A plain bearing is wanted between a sliding carriage and a hard-anodised 12 mm shaft. It must run dry in dusty air and be replaceable by hand.

Datum: the shaft's axis at the middle of the carriage. The carriage bore is 14 mm H7 and 30 mm long. At its middle is a ring groove, 14.8 mm in diameter and 3 mm wide, and a 3.5 mm radial hole runs out from there. The carriage is slit along one side of the bore, at 90° to that hole, and screws can close it slightly to take up play.

The load is 1,400 N, in line with the radial hole and acting on the side away from it. Motion is slow, about 200 mm a minute, over 50 mm. The liner must not creep along the bore or turn in it. We use 4,000 a year.

Acetal in a PTFE-filled bearing grade runs dry on anodised aluminium, and moulding forms the grooves and catches in one shot.

The liner is 27 mm long with a 12.05 mm bore. That gives 1,400 / (12.05 × 27) = 4.3 MPa over the full bore. Lengthwise grooves, 0.15 mm deep, collect dust; they take about a third of the surface and raise the pressure to about 6.5 MPa.

A rib of 14.6 × 2.8 mm sits in the ring groove and stops it creeping. A 3 mm pip in the radial hole stops it turning.

Both must pass a 14 mm bore, so the wall has a 4 mm slit. Pinched shut, the diameter drops by 4/π = 1.3 mm, and rib and pip measure 13.8 mm across. The liner then springs out into place. The slit faces sideways, out of the load, and lets the carriage's screws close the bore on the shaft.

The part in FreeCAD (millimetres):

```python
"""Liner."""

import FreeCAD as App
import Part
from FreeCAD import Vector

LINER_D, LINER_BORE, LINER_L = 14, 12.05, 27  # the carriage's pinch screws set the play
FLUTES, FLUTE_R, FLUTE_DEPTH = 10, 1.2, 0.15
RIB_D = 14.6
RIB_W = 2.8
PIP_D = 3
PIP_H = 0.8
LINER_SLIT = 4  # pinched shut, it lets rib and pip pass the bore; it lies sideways, out of the load

Z = Vector(0, 0, 1)

tube = Part.makeCylinder(LINER_D / 2, LINER_L, Vector(0, 0, -LINER_L / 2))
rib = Part.makeCylinder(RIB_D / 2, RIB_W, Vector(0, 0, -RIB_W / 2))
pip = Part.makeCylinder(PIP_D / 2, LINER_D / 2 + PIP_H, Vector(0, 0, 0), Vector(1, 0, 0))

# the seams of tube and rib point to -Y, where the slit removes them
body = tube.fuse(rib).rotated(Vector(0, 0, 0), Z, -90).fuse(pip)

bore = Part.makeCylinder(LINER_BORE / 2, 2 * LINER_L, Vector(0, 0, -LINER_L))
flute = Part.makeCylinder(
    FLUTE_R, 2 * LINER_L, Vector(-(LINER_BORE / 2 + FLUTE_DEPTH - FLUTE_R), 0, -LINER_L)
)
flutes = [flute.rotated(Vector(0, 0, 0), Z, i * 360 / FLUTES) for i in range(FLUTES)]
slit = Part.makeBox(LINER_SLIT, RIB_D, 2 * LINER_L, Vector(-LINER_SLIT / 2, -RIB_D, -LINER_L))

result = body.cut(bore.multiFuse(flutes + [slit]))
Part.show(result)
```
